- Ends a five-tube air hose and pushes into a pump unit's socket. Patients plug it in one-handed, up to 3 mm off line; the socket's opening starts 4 mm before the trough. Its chamfer is 1.7 mm at the middle of the floor but, as the wall bows back, 1.1 mm at the sides, where the opening is 48.1 mm wide outside. Its top edge is square, 10.5 mm above the axes.
- Datum: the row of port axes, and the stop where the plug's nose ends.
- Socket: a trough 14 mm deep. At its inner, narrow end it is 45.3 mm wide, its floor 4.75 mm below the axes with 4.15 mm corner radii. Rails lie 9.75 mm above.
- Past the stop: five bores at 9 mm pitch, 7.6 mm deep and 4.5 mm wide at their narrow end, each with a 4 x 1.5 O-ring in a 6.6 mm gland, centred 2.75 mm in.
- A sprung tooth 13 mm wide dips to 8.4 mm above the axes, 10 to 14 mm before the stop. It must hold on an edge 10.2 mm before the stop.
- The nose's face presses a microswitch lever back to the stop, 6.5 to 9.7 mm above the axes.
- Tubes: 3 mm bore, 5 mm outside.
- 170 kPa, vacuum to -80 kPa; tugs up to 50 N.
- 20,000 a year.

Sealing sets the ports: 4.25 mm with slight draft leaves 1.2 mm for the 1.5 mm cord, a squeeze of 20%. Five of them give the air only 71 mm2, or 12 N at 170 kPa, to push the plug out.

PA6 is tough enough for the latch edge and the thin ports. The body is 45 mm wide and 14.2 mm high, with 4 mm lower corners that match the trough, so it goes in one way only. The nose has a 1.6 mm chamfer, which with 0.3 mm of play and the opening's 1.7 mm takes a 3.6 mm offset down. Sideways, the nose's face is 41.8 mm wide and the opening 48.1 mm, so the part takes 3.1 mm; a 1.2 mm chamfer would take 2.7 mm and miss the need by 0.3 mm. Upward, the opening's square top edge leaves only 0.9 mm, so the chamfer along the nose's top is 2.2 mm and the part takes 3.1 mm; with 1.2 mm it would take 2.1 mm and miss the need by 0.9 mm. The larger chamfer still leaves 0.9 mm of flat face on the switch lever. Another 22 mm stays outside the trough: 4 mm in the opening and 18 mm as a grip.

A solid block would sink, so both faces carry square pockets of 2.9 mm with 1.4 mm ribs between, which also give grip. Those of the front row are only 1.9 mm long: at 2.9 mm they would open into the top chamfer, and the socket's rails could drop into them and catch on the rib behind. A notch 2.4 mm deep takes the latch tooth.

The mould parts on the port axes, but a slide forms the ports whole, so no seam meets an O-ring. Airways are cored from both ends, 2.3 mm narrowing to about 1.8 mm. Barbs of 4.5 mm hold the tubes.

The part in CadQuery (millimetres):

```python
"""Plug. z = 0 on the port axes; y runs toward the socket, from 0 at the trough's mouth to 14 at the stop."""

import math
import cadquery as cq

DRAFT = 1
SLIGHT_DRAFT = 0.6
HOSE_BORE = 3
BARB_L, BARB_GRIP = 8, 0.6  # a 3 mm tube is stretched to 4.1 on the shank and 4.5 on the barb
DIGITS = ("little", "ring", "middle", "index", "thumb")  # the glove's five digits; only their number is used here
PORT_PITCH = 9
PLUG_W, PLUG_LOW, PLUG_HIGH, PLUG_CURVE, GRIP_L = 45, 4.6, 9.6, 4, 22
WAFFLE, WAFFLE_PITCH, WAFFLE_FLOOR = 2.9, 4.3, 2
NOSE_L, PORT_L, PORT_D, AIRWAY = 14, 7, 4.25, 2.3
WAFFLE_Y = -4.1
NOSE_LEAD, TOP_LEAD = 1.6, 2.2  # chamfers of the nose; the top's is larger, as the opening's upper edge is square
FRONT_WAFFLE = 1.9  # length of the front pockets, which end behind the top's chamfer
LATCH_BITE = 1.2
NOTCH_Y = WAFFLE_Y + 1.5 * WAFFLE_PITCH


def barb_outline(bore, length):
    """Half section of a tail for a tube of that bore, from its root."""
    r = (bore + BARB_GRIP) / 2
    return [(0, 0), (r + 0.25, 0), (r + 0.15, length - 3.3), (r + 0.45, length - 3), (r, length), (0, length)]


def turned(outline):
    """The round part with that half section, along z."""
    return cq.Workplane("XZ").polyline(outline).close().revolve(360, (0, 0, 0), (0, 1, 0)).val()


def barb(bore, length=BARB_L):
    return turned(barb_outline(bore, length))


def lean(height, draft=DRAFT):
    """How far a drafted face moves over that height."""
    return abs(height) * math.tan(math.radians(draft))


def pin(d, length, draft=SLIGHT_DRAFT):
    """A drafted round that is d across at z = 0 and narrows toward z = length."""
    return cq.Solid.makeCone(d / 2, d / 2 - lean(length, draft), length)


def pad(length, width, height):
    """A drafted block that has these sizes at z = 0 and narrows toward z = height."""
    block = cq.Workplane("XY").rect(length, width).extrude(abs(height), taper=DRAFT)
    return block if height > 0 else block.rotate((0, 0, 0), (1, 0, 0), 180)


def pockets(length, width, depth, y, z, rows):
    """Rows of ten waffle pockets, centred on y and open at z."""
    pocket = pad(length, width, depth).val()
    return (
        cq.Workplane("XY", origin=(0, y, z))
        .rarray(WAFFLE_PITCH, WAFFLE_PITCH, 10, rows)
        .eachpoint(lambda place: pocket.moved(place), True)
    )


def lanes(pitch):
    """The five air channels side by side, from the thumb's to the little finger's."""
    return [pitch * (k - 2) for k in range(len(DIGITS))]


def at_ports(shape, y, way=1):
    """The shape on each port axis, starting at y and pointing along +y or -y."""
    return (
        cq.Workplane(cq.Plane((0, y, 0), (1, 0, 0), (0, way, 0)))
        .pushPoints([(x, 0) for x in lanes(PORT_PITCH)])
        .eachpoint(lambda place: shape.moved(place), True)
    )


def nose_section(grow):
    """The plug's outline, grown by that much, at its place on the nose."""
    y = NOSE_L - NOSE_LEAD - grow
    w = PLUG_W / 2 + grow
    top = PLUG_HIGH + grow + NOSE_LEAD - TOP_LEAD
    low = PLUG_LOW + grow
    wire = cq.Wire.makePolygon(
        [
            cq.Vector(x, y, z)
            for x, z in (
                (w, 0),
                (w - lean(top), top),
                (lean(top) - w, top),
                (-w, 0),
                (lean(low) - w, -low),
                (w - lean(low), -low),
            )
        ],
        close=True,
    )
    return wire.fillet2D(PLUG_CURVE + grow, [v for v in wire.Vertices() if v.Z < -low / 2])


# flat above and curved below, so that it fits one way only
plug = (
    pad(PLUG_W, GRIP_L + NOSE_L, PLUG_HIGH)
    .union(pad(PLUG_W, GRIP_L + NOSE_L, -PLUG_LOW))
    .translate((0, (NOSE_L - GRIP_L) / 2, 0))
)
plug = plug.edges("|Y").edges("<Z").fillet(PLUG_CURVE)
plug = plug.edges("|Y").edges(">Z").fillet(0.8)

nose = cq.Solid.makeLoft([nose_section(grow) for grow in (NOSE_LEAD, -1.5 * NOSE_LEAD)], True)
around_nose = (
    cq.Workplane("XY", origin=(0, NOSE_L - 2 * NOSE_LEAD, 0))
    .box(2 * PLUG_W, 2 * NOSE_LEAD + 1, 2 * PLUG_W, centered=(True, False, True))
    .cut(cq.Workplane(obj=nose))
)
plug = plug.cut(around_nose)

for z, depth in ((PLUG_HIGH, WAFFLE_FLOOR - PLUG_HIGH), (-PLUG_LOW, PLUG_LOW - WAFFLE_FLOOR)):
    plug = plug.cut(pockets(WAFFLE, WAFFLE, depth, WAFFLE_Y - WAFFLE_PITCH / 2, z, 7))
    front_y = WAFFLE_Y + 3.5 * WAFFLE_PITCH - (WAFFLE - FRONT_WAFFLE) / 2
    plug = plug.cut(pockets(WAFFLE, FRONT_WAFFLE, depth, front_y, z, 1))  # front row

# notch for the latch
notch = pad(3 * WAFFLE_PITCH + WAFFLE, WAFFLE_PITCH + WAFFLE, -2 * LATCH_BITE)
plug = plug.cut(notch.translate((0, NOTCH_Y - WAFFLE_PITCH / 2, PLUG_HIGH)))

r = PORT_D / 2
port = turned(
    [(0, -1), (r, -1), (r, 0), (r - lean(PORT_L, SLIGHT_DRAFT), PORT_L - 1.2), (r - 0.4, PORT_L), (0, PORT_L)]
)
plug = plug.union(at_ports(port, NOSE_L))
plug = plug.union(at_ports(barb(HOSE_BORE, BARB_L + 1), 1 - GRIP_L, -1))

# the airways run from both ends of the plug to its middle
back, front = -GRIP_L - BARB_L, NOSE_L + PORT_L
airway = pin(AIRWAY, (front - back) / 2)
plug = plug.cut(at_ports(airway, back)).cut(at_ports(airway, front, -1))

result = plug
```
